- Holds the front end of a raised rail above the base of a pen plotter.
- Datum: x from the writing frame's left border, z from the base's top, depth from the base's front edge.
- Rail: 40 wide, 20 high, centre at x = -65, z = 55.5. Its end has two M5 threads at x = -75 and -55.
- Base: starts at x = -62 and runs right. M5 bolts at x = -38 and 22, 10 deep. A writing pad begins 21 deep, from x = -10.
- A drive belt, 6 wide and 1.4 thick, leaves the rail's end at x = -81, z = 55.5.
- The rail carries an overhanging arm. After assembly it must be possible to turn the rail by about 1° round its long axis, to level the arm, and hold it there.
- Load: 1.5 N m about the rail's length.
- Yearly need: 1,500.

The moment acts in the plane of an upright plate, where even thin sheet is stiff. Over foot bolts 60 mm apart, 1.5 N m is a couple of 25 N. So this is 2 mm DC01 steel, laser-cut, folded twice and powder coated.

The foot is 17 mm deep, which clears the pad by 4 mm, and exists only where there is base beneath it. The 5.5 mm rail holes let each M5 screw move 0.25 mm up or down. Over 20 mm that is 0.025 rad, or 1.4° of tilt.

To set the tilt, a 10 mm tab folds over the rail with a 1.5 mm gap. An M4 thread in it, 17 mm outboard of the rail's centre, takes a screw that presses the rail's outer edge down and raises the arm. The thread starts only 0.5 mm from the tab's bend, where folding would pull a laser-cut hole oval, so it is drilled and tapped after folding. A small relief slot separates the tab's bend from the flat web beside it.

A 2 x 7 mm slit passes the belt's end. The free top corner has a 13 mm radius.

The model, in build123d:

```python
"""Front plate."""

from build123d import *

M4 = 4
M5_CLEAR = 5.5
FOOT_H = 8
BASE_X0 = -62
BASE_T = 1.5
BASE_TOP = FOOT_H + BASE_T
CELL = 20
END_T, END_BEND_R, END_H, END_X0, END_X1, END_R, END_CORNER_R = 2, 1.5, 69, -86, 28, 13, 1.5
END_FOOT, END_TAB, END_TAB_W, END_RELIEF = 17, 10, 39, 2
END_BOLT_XS, END_BOLT_IN = (-38, 22), 10
RAIL_X, RAIL_Z = -65, 65
RAIL_CORE_XS = (RAIL_X - CELL / 2, RAIL_X + CELL / 2)
RAIL_FACE_X = RAIL_X - CELL
LEVEL_X = RAIL_FACE_X + 3
LEVEL_IN = 6
SLIT_X, SLIT_W, SLIT_H = RAIL_FACE_X + 4, 2, 7  # the Y belt's ends pass through here
WIRE_SLOT_X, WIRE_SLOT_W, WIRE_SLOT_H = 10.5, 11, 25
WIRE_SLOT_Z = 34
TIE_SLOT_L, TIE_SLOT_W, TIE_WEB = 4.5, 2, 4
REAR_TIE_X = -70
BOARD_X, BOARD_HOLES_X = -23, 38
BOARD_HOLE_ZS = (17, 71)
STANDOFF_D = 4.2
BOARD_SCREWS = [(BOARD_X + i * BOARD_HOLES_X / 2, z) for i in (-1, 1) for z in BOARD_HOLE_ZS]
COVER_POST_X = 8.5
COVER_SCREWS = [(COVER_POST_X, z) for z in BOARD_HOLE_ZS] + BOARD_SCREWS[:1]


def span(x0, x1, y0, y1):
    """A rectangle between two pairs of edges."""
    with BuildSketch() as s:
        with Locations((x0, y0)):
            Rectangle(x1 - x0, y1 - y0, align=Align.MIN)
    return s.sketch


STANDOFFS = BOARD_SCREWS + COVER_SCREWS[:2]
STANDOFF_HOLES = [(x, z - BASE_TOP) for x, z in STANDOFFS]


def end_section():
    """The plate seen along x: foot, web and tab, with +y toward the rail."""
    with BuildSketch() as s:
        Polygon((0, 0), (END_FOOT, 0), (END_FOOT, END_T), (END_T, END_T), (END_T, END_H - END_T),
                (END_TAB, END_H - END_T), (END_TAB, END_H), (0, END_H), align=None)
        fillet([v for v in s.vertices() if abs(v.X - END_T) < 0.01], END_BEND_R)
        fillet(s.vertices().group_by(Axis.X)[0], END_BEND_R + END_T)
    return s.sketch


def end_web_cuts(rear):
    """Laser-cut openings of the web, in x and height above the base."""
    with BuildSketch() as s:
        with Locations(*[(x, RAIL_Z - BASE_TOP) for x in RAIL_CORE_XS]):
            Circle(M5_CLEAR / 2)
        with Locations((SLIT_X, RAIL_Z - BASE_TOP)):
            Rectangle(SLIT_W, SLIT_H)
        if rear:
            with Locations((WIRE_SLOT_X, WIRE_SLOT_Z - BASE_TOP)):
                SlotOverall(WIRE_SLOT_H, WIRE_SLOT_W, rotation=90)
            with Locations((REAR_TIE_X, END_BEND_R + END_T + TIE_WEB + TIE_SLOT_W / 2)):
                Rectangle(TIE_SLOT_L, TIE_SLOT_W)
    return s.sketch


rear = False

bend, tab_x = END_BEND_R + END_T, END_X0 + END_TAB_W
with BuildPart() as p:
    with BuildSketch(Plane.YZ.offset(END_X0)):
        add(end_section())
    extrude(amount=END_X1 - END_X0)
    with BuildSketch(Plane.XZ):  # the tab spans only the rail, the foot only the base
        add(span(tab_x, END_X1, END_H - bend, END_H))
        add(span(END_X0, BASE_X0, 0, bend))
        with Locations((tab_x + END_RELIEF / 2, END_H - bend)):
            SlotOverall(2 * END_RELIEF, END_RELIEF, rotation=90)
    extrude(amount=-END_FOOT, mode=Mode.SUBTRACT)
    with BuildSketch(Plane.XZ):  # beside the tab the web stays flat to the top
        add(span(tab_x + END_RELIEF, END_X1, END_H - bend, END_H))
    extrude(amount=-END_T)
    fillet(p.edges().filter_by(Axis.Y).group_by(Axis.Z)[-1].sort_by(Axis.X)[-1], END_R)
    fillet([e for e in p.edges().filter_by(Axis.Z) if e.center().Y > END_TAB - 0.01], END_CORNER_R)
    fillet(p.edges().filter_by(Axis.Y).sort_by_distance((END_X0, END_T / 2, bend))[0], END_CORNER_R)
    with BuildSketch(Plane.XZ):
        add(end_web_cuts(rear))
        if rear:
            with Locations(*STANDOFF_HOLES):
                Circle(STANDOFF_D / 2)
    extrude(amount=-END_T, mode=Mode.SUBTRACT)
    with Locations(*[(x, END_BOLT_IN, END_T) for x in END_BOLT_XS]):
        Hole(M5_CLEAR / 2, END_T)
    with Locations((LEVEL_X, LEVEL_IN, END_H)):
        Hole(M4 / 2, END_T)
    if rear:
        mirror(about=Plane.XZ, mode=Mode.REPLACE)

result = p.part
```
